Six folding arms on a farm drone lock straight by hand. At each hinge two half shells, one on the body and one on the arm, close into a barrel round the arm's 40 mm tube. This part holds them shut.

From the start of the barrel's thread, outward along the arm:
- right-hand trapezoidal thread, 52 mm, pitch 4, 60 degrees between flanks, 1.5 mm deep, from 0 to 16 mm;
- a cone of 6 degrees a side, 44.6 mm across at 30 mm, narrowing to the shells' end at 39 mm;
- the hinge's fork begins 5 mm behind the start.

The joint carries up to 114 N m of bending and the rotor's vibration. To fold, the part must slide clear of the shells along the tube; another arm's 40 mm tube then crosses 56 mm from this one's axis. Gloved, muddy hands work it, without tools. 12,000 a year.

One ring that screws over both shells and wedges on their cone needs no tool and no loose pins. It is PA6-GF30, moulded with a plain bore on a straight core. The thread and an O-ring groove are then cut on a lathe, which spares the mould an unscrewing core and follows the bore as it really shrank.

The cone must stop the nut, not the thread. So the nut's thread runs six turns, two more than the shells', with 0.2 mm of radial play. The matching 6 degree bore squeezes the shells on the tube.

The nut is 52 mm long and reaches 13 mm past the shells. That nose holds a 2 mm O-ring, which drags on the tube and resists loosening under vibration.

Eighteen tapered ribs give gloves a hold. They reach 30.2 mm from the axis, against 36 mm to the crossing tube.

CAD program (FreeCAD, mm):

```python
"""Sleeve nut. Z runs outward along the arm from the start of the shells' thread. THREAD_FROM, THREAD_TO, SHELL_END and CONE_FROM count from the hinge's pivot, 43 mm further back."""

import math
import FreeCAD as App
import Part
from FreeCAD import Vector

ARM_D = 40
THREAD_D, THREAD_PITCH, THREAD_FROM, THREAD_TO, SHELL_END = 52, 4, 43, 59, 82  # the sleeve thread
CONE_FROM = 73
CONE_R = 22.3
CONE = 6
THREAD_DEPTH, THREAD_TIP, THREAD_PLAY = 1.5, 1.2, 0.2
THREAD_TURNS = (THREAD_TO - THREAD_FROM) // THREAD_PITCH + 2
NUT_THREAD = THREAD_TURNS * THREAD_PITCH  # two turns past the shells' thread, so that the cone is what stops the nut
NUT_D = 57
NUT_L = 52
NUT_RIBS = 18
BRAKE_AT = 45
BRAKE_GROOVE = (43.3, 2.5)
ORIGIN, AXIS = Vector(0, 0, 0), Vector(0, 0, 1)


def polygon(profile):
    """A closed wire through points of (radius, height)."""
    points = [Vector(r, 0, z) for r, z in profile]
    return Part.makePolygon(points + points[:1])


def turned(profile):
    """A profile of (radius, height) revolved about Z."""
    return Part.Face(polygon(profile)).revolve(ORIGIN, AXIS, 360)


def thread_groove(floor, mouth, first, turns):
    """Turns of the sleeve's right-hand 60 degree trapezoidal thread, between two radii."""
    wide = THREAD_TIP / 2 + (floor - mouth) * math.tan(math.radians(30))
    section = polygon([(floor, -THREAD_TIP / 2), (floor, THREAD_TIP / 2), (mouth, wide), (mouth, -wide)])
    helix = Part.Wire(Part.makeHelix(THREAD_PITCH, THREAD_PITCH, floor))
    turn = helix.makePipeShell([section], True, True).rotated(ORIGIN, AXIS, 90)
    return [turn.translated(Vector(0, 0, (first + k) * THREAD_PITCH)) for k in range(turns)]


def cone(x):
    """The locking cone's radius."""
    return CONE_R - (x - CONE_FROM) * math.tan(math.radians(CONE))


def make_sleeve_nut():
    core, thread, shell = THREAD_D / 2 - THREAD_DEPTH, THREAD_TO - THREAD_FROM, SHELL_END - THREAD_FROM
    nut = turned([(core + 2, 0), (NUT_D / 2 + 0.5, 0), (NUT_D / 2, thread + 6), (CONE_R + 4, shell + 2), (ARM_D / 2 + 3, NUT_L), (ARM_D / 2 + 0.4, NUT_L),
                  (ARM_D / 2 + 0.5, NUT_L - 2), *((cone(x), x - THREAD_FROM) for x in (SHELL_END + 3, CONE_FROM - 2)), (core + 0.15, NUT_THREAD + 2), (core + 0.4, 1.6)])

    # grip ribs, tapering upwards; the wedge is made along Y and stood up
    grip = Part.makeWedge(NUT_D / 2 - 1, 0, -1.6, -1, NUT_D / 2 - 2,
                          NUT_D / 2 + 1.7, shell - 6, 1.6, 1, NUT_D / 2 + 0.5)
    grip = grip.rotated(ORIGIN, Vector(1, 0, 0), 90)
    ribs = [grip.rotated(ORIGIN, AXIS, k * 360 / NUT_RIBS) for k in range(NUT_RIBS)]
    nut = nut.multiFuse(ribs).removeSplitter()

    for turn in thread_groove(THREAD_D / 2 + THREAD_PLAY, core - 0.2, -1, THREAD_TURNS + 1):
        nut = nut.cut(turn)
    return nut.cut(Part.makeCylinder(BRAKE_GROOVE[0] / 2, BRAKE_GROOVE[1], Vector(0, 0, BRAKE_AT - BRAKE_GROOVE[1] / 2)))


result = make_sleeve_nut()
Part.show(result)
```
